Two front corners of an indoor robot's base need a smooth skin over their castors, 300 pieces a year, flush with neighbouring covers whose outer faces lie 100 mm from the corner's centre. Steel posts back the joints with their faces 98.5 mm from that centre; the joint lines lie 13 mm past it on the end face and 21 mm past it on the side face, and M3 threads sit 5 mm short of each line, 6 and 166 mm above the bottom edge. The chassis plates behind are rounded to R98 and the lid's underside is 172 mm above that edge. Nothing bears on the skin but knocks in passing.

The post faces and the flush outside leave 1.5 mm for the skin, so it is 1.5 mm 5052-H32 sheet, which takes the bend and is light. The blank is laser cut and rolled to R100 outside, which needs no press tool.

Straight ends of 12.75 and 20.75 mm lie flat on the posts. Each stops 0.25 mm short of its joint line, so that two covers leave a seam of 0.5 mm. The skin is the full 172 mm high, and clears the chassis plates by 0.5 mm.

Four 3.4 mm holes take M3 screws. They lie 6 mm from the top and bottom edges, so the piece is symmetrical about its middle height. Turned upside down it fits the opposite corner, and one blank serves both. Powder coating gives it its colour.

CAD program (build123d, mm):

```python
"""Corner cover. Origin at the corner's centre, from which its arc is struck, half way up; upside down it fits the opposite corner."""

from build123d import *

X, Y, Z = Vector(1, 0, 0), Vector(0, 1, 0), Vector(0, 0, 1)
BOTH = (-1, 1)
CLEAR = {3: 3.4, 4: 4.5, 5: 5.5, 6: 6.6, 8: 9}
LENGTH, WIDTH, CORNER = 574, 540, 100
END, SIDE = LENGTH / 2, WIDTH / 2
SKIN, SEAM = 1.5, 0.5
SKIRT_Z = 36
LID_Z = 208
SEAM_FRONT_X = -166
SEAM_Y = 157
SEAM_SCREW, EDGE_SCREW = 5, 6  # a cover screw's distance from the seam and from the edge


def seats(points, way):
    """Places for screws that bear at these points and go in along way."""
    return [Plane(Vector(p), z_dir=-way).location for p in points]


def pegs(points, way, d, length, mode=Mode.ADD):
    with Locations(*seats(points, way)):
        Cylinder(d / 2, length, align=(Align.CENTER, Align.CENTER, Align.MAX), mode=mode)


def holes(points, way, d, depth):
    pegs(points, way, d, depth, Mode.SUBTRACT)


def bent(plane, line, t, r):
    """Section of a bent strip: one face follows line, the metal lies to its left, the bends have the inner radius r."""
    face = [Vector(p) for p in line]
    ways = [(b - a).normalized() for a, b in zip(face, face[1:])]
    back = [p + Z.cross(a + b) * (t / (1 + a.dot(b))) for p, a, b in zip(face, [ways[0], *ways], [*ways, ways[-1]])]
    lefts = [a.cross(b).Z > 0 for a, b in zip(ways, ways[1:])]
    with BuildSketch(plane) as section:
        with BuildLine():
            FilletPolyline(*face, radius=[r + t * left for left in lefts])
            FilletPolyline(*back, radius=[r + t * (not left) for left in lefts])
            Line(face[0], back[0])
            Line(face[-1], back[-1])
        make_face()
    return section.sketch


cx, cy, half = CORNER - END, CORNER - SIDE, (LID_Z - SKIRT_Z) / 2
x, y = SEAM_FRONT_X - cx, -SEAM_Y - cy
with BuildPart() as cover:
    extrude(bent(Plane.XY, [(-CORNER, y - SEAM / 2), (-CORNER, -CORNER), (x - SEAM / 2, -CORNER)], SKIN, CORNER - SKIN), half, both=True)
    holes([(-CORNER, y - SEAM_SCREW, s * (half - EDGE_SCREW)) for s in BOTH], X, CLEAR[3], SKIN)
    holes([(x - SEAM_SCREW, -CORNER, s * (half - EDGE_SCREW)) for s in BOTH], Y, CLEAR[3], SKIN)

result = cover.part
```
